- Ties a drone's leg to two tubes of the landing gear. 300 a year of this hand.
- Datum: where the axes of leg and cross tube meet.
- Leg: 18 mm tube, leaning 21 degrees from vertical, its top toward the cross tube's side. If bent, it must draw out along its axis while the other tubes stay.
- Cross tube: 16 mm, horizontal, square to the skid; it ends 15 mm from the datum.
- Side rail: 12 mm, horizontal, parallel to the skid. Seen from the leg along the cross tube, it leaves to the right. Its axis crosses the leg's 14 mm above the datum, and it ends 11 mm from the leg's axis.
- Battery shelf: lies over the cross tube, its flat underside 11 mm above that tube's axis and its edge 22.6 mm from the datum.
- Loads in a 3 g landing: up to 390 N of pull along the cross tube, and about 100 N down.
- Spray and detergent.

Three tubes meet in three directions, one of them tilted by 21 degrees. Milling that takes several set-ups and a mould needs cores on every axis, so at 300 a year I print it in PA12 powder and dye it.

The leg must come out, so its 18.1 mm bore is slit along its whole length by 1.5 mm. A lug 11 mm wide takes one M3 pinch screw, 17 mm from the leg's axis. The collar is 25 mm outside and 44 mm long.

The other two tubes stay for good and are bonded. The cross tube enters a 16.3 mm bore by 23 mm, so the pull gives 390 / (3.14 x 16 x 23) = 0.34 MPa in the glue. The rail enters a 12.3 mm bore by 19 mm. The 0.3 mm play leaves room for glue and for the print's tolerance. Both bores end in a stop, which sets the tubes' places during bonding.

The model, in build123d:

```python
"""Brace tee. Pinches a leg, and is bonded to a cross tube (toward -x) and a side rail (toward +y)."""

import math
from build123d import *

SLIP, LEAD_IN = 0.1, 0.4  # play of the leg in its bore; chamfer at the mouths of the bores
LEG_D = 18
LEG_SPLAY = 21
TEE_D = 24
CROSS_D = 16
CROSS_STOP = 15
RAIL_D = 12
RAIL_RISE = 14
RAIL_STOP = 11
BRACE_LUG, BRACE_SLIT = (17, 8, 11), 1.5  # pinch screw from the leg's axis and up the leg, width over the lugs
CLEAR = {3: 3.4, 4: 4.5, 5: 5.5, 6: 6.6, 8: 9}
BASE = (Align.CENTER, Align.CENTER, Align.MIN)
CUT = Mode.SUBTRACT
sin, cos, tan = (lambda a, f=f: f(math.radians(a)) for f in (math.sin, math.cos, math.tan))


def rod(d, a, b, mode=Mode.ADD):
    """A cylinder from point a to point b."""
    way = Vector(b) - Vector(a)
    with Locations(Plane(a, z_dir=way)):
        Cylinder(d / 2, way.length, align=BASE, mode=mode)


def hole(d, a, b):
    rod(d, a, b, CUT)


def lead_in(d, mouth, way, size=LEAD_IN):
    """The chamfer at the mouth of a hole that runs along way."""
    with Locations(Plane(mouth, z_dir=way)):
        Cone(d / 2 + size, d / 2, size, align=BASE, mode=CUT)


def seat(d, mouth, end, lead=LEAD_IN):
    """A hole with a lead-in."""
    hole(d, mouth, end)
    lead_in(d, mouth, Vector(end) - Vector(mouth), lead)


def outline(corners, plane=Plane.XY):
    """A sketch through corners (u, v) or (u, v, radius)."""
    with BuildSketch(plane) as s:
        Polygon(*[c[:2] for c in corners], align=None)
        for u, v, r in (c for c in corners if len(c) > 2 and c[2]):
            fillet(s.vertices().sort_by_distance((u, v, 0))[0], r)
    return s.sketch


up, play, (reach, rise, width) = Vector(-sin(LEG_SPLAY), 0, cos(LEG_SPLAY)), 0.3, BRACE_LUG
rail, side = up * (RAIL_RISE / cos(LEG_SPLAY)), Plane((0, 0, 0), x_dir=(0, -1, 0), z_dir=(-cos(LEG_SPLAY), 0, -sin(LEG_SPLAY)))
with BuildPart() as p:
    rod(TEE_D + 1, up * -14, up * 30)
    rod(CROSS_D + 5, (0, 0, 0), (-38, 0, 0))
    rod(RAIL_D + 5, rail, rail + Vector(0, 30, 0))
    extrude(outline([(0, rise - 8), (reach + 4, rise - 8, 4), (reach + 4, rise + 8, 4), (0, rise + 8)], side), width / 2, both=True)
    extrude(outline([(0, -15), (reach + 5, -15), (reach + 5, 31), (0, 31)], side), BRACE_SLIT / 2, both=True, mode=CUT)
    hole(CLEAR[3], *[side.from_local_coords((reach, rise, s * width)) for s in (-1, 1)])
    seat(LEG_D + SLIP, up * 30, up * -15)
    lead_in(LEG_D + SLIP, up * -14, up)
    seat(CROSS_D + play, (-38, 0, 0), (-CROSS_STOP, 0, 0))
    seat(RAIL_D + play, rail + Vector(0, 30, 0), rail + Vector(0, RAIL_STOP, 0))

result = p.part
```
